Hinge pin for a small robot's plastic link track. It must stay in by itself, and the hinge must still swing freely.

Take the outer face of the hinge as zero and measure inward. The hinge is 42.5 mm wide: five knuckles of one link, bored 1.6 mm, alternate with four fingers of the next, bored 1.7. The first knuckle is 3.3 long and has a 0.3 mm lead-in at its mouth. Nothing may stick out at the far end. On the outer side there is 2.5 mm of room, out to 2.2 mm from the axis. The pin is pressed in on a jig, through all nine bores in one stroke.

A jammed track pulls 9.5 N across the hinge. The robots live in dry classrooms. Volume is 228,000 a year.

At 228,000 a year the pin is headed from wire, which wastes almost nothing. C10C is soft enough to form the head and collar cold. The pins are blackened against rust.

The shank is 1.5 mm, free by 0.1 in the knuckles and 0.2 in the fingers. Strength doesn't decide it: all 9.5 N on a single section is 9.5 / 1.77 = 5.4 MPa.

Only the first 3.3 mm grips. There a knurled collar of 1.68 mm is 0.08 tight in the 1.6 bore, over 3 mm once the lead-in is taken off. The rest passes freely, so the press works only at the end of its stroke. A 2.4 x 0.8 mm head stops the pin at depth.

It is 42 mm long and ends 0.5 mm inside the far face. The tip narrows to 0.7 mm over 1.2 mm, to find its way from bore to bore.

The model, in build123d:

```python
"""Track pin."""

from build123d import *

TRACK_PIN_D, TRACK_PIN_L, TRACK_PIN_HEAD = 1.5, 42, (2.4, 0.8)
TRACK_PIN_GRIP, TRACK_PIN_POINT = (1.68, 3.3), (0.7, 1.2)  # a knurled collar fills the outer knuckle, two diameters deep, and is pressed in on a jig


def outline(points, plane=Plane.XY):
    return plane * Face(Wire.make_polygon(points))


def turned(profile, mode=Mode.ADD):
    """Revolves (radius, z) corners about z; a third number rounds its corner."""
    section = outline([corner[:2] for corner in profile], Plane.XZ)
    for r, z, rounding in [corner for corner in profile if len(corner) == 3]:
        section = section.fillet_2d(rounding, section.vertices().sort_by_distance((r, 0, z))[:1])
    revolve(section, Axis.Z, mode=mode)


def track_pin_profile():
    r, head_r, head_h = TRACK_PIN_D / 2, TRACK_PIN_HEAD[0] / 2, TRACK_PIN_HEAD[1]
    (grip_d, grip_l), (point_d, point_l) = TRACK_PIN_GRIP, TRACK_PIN_POINT
    return [(0, -TRACK_PIN_L), (point_d / 2, -TRACK_PIN_L), (r, point_l - TRACK_PIN_L), (r, -grip_l - 0.2), (grip_d / 2, -grip_l), (grip_d / 2, 0),
            (head_r, 0), (head_r, head_h / 2), (head_r - 0.4, head_h), (0, head_h)]


with BuildPart() as pin:
    turned(track_pin_profile())

result = pin.part
```
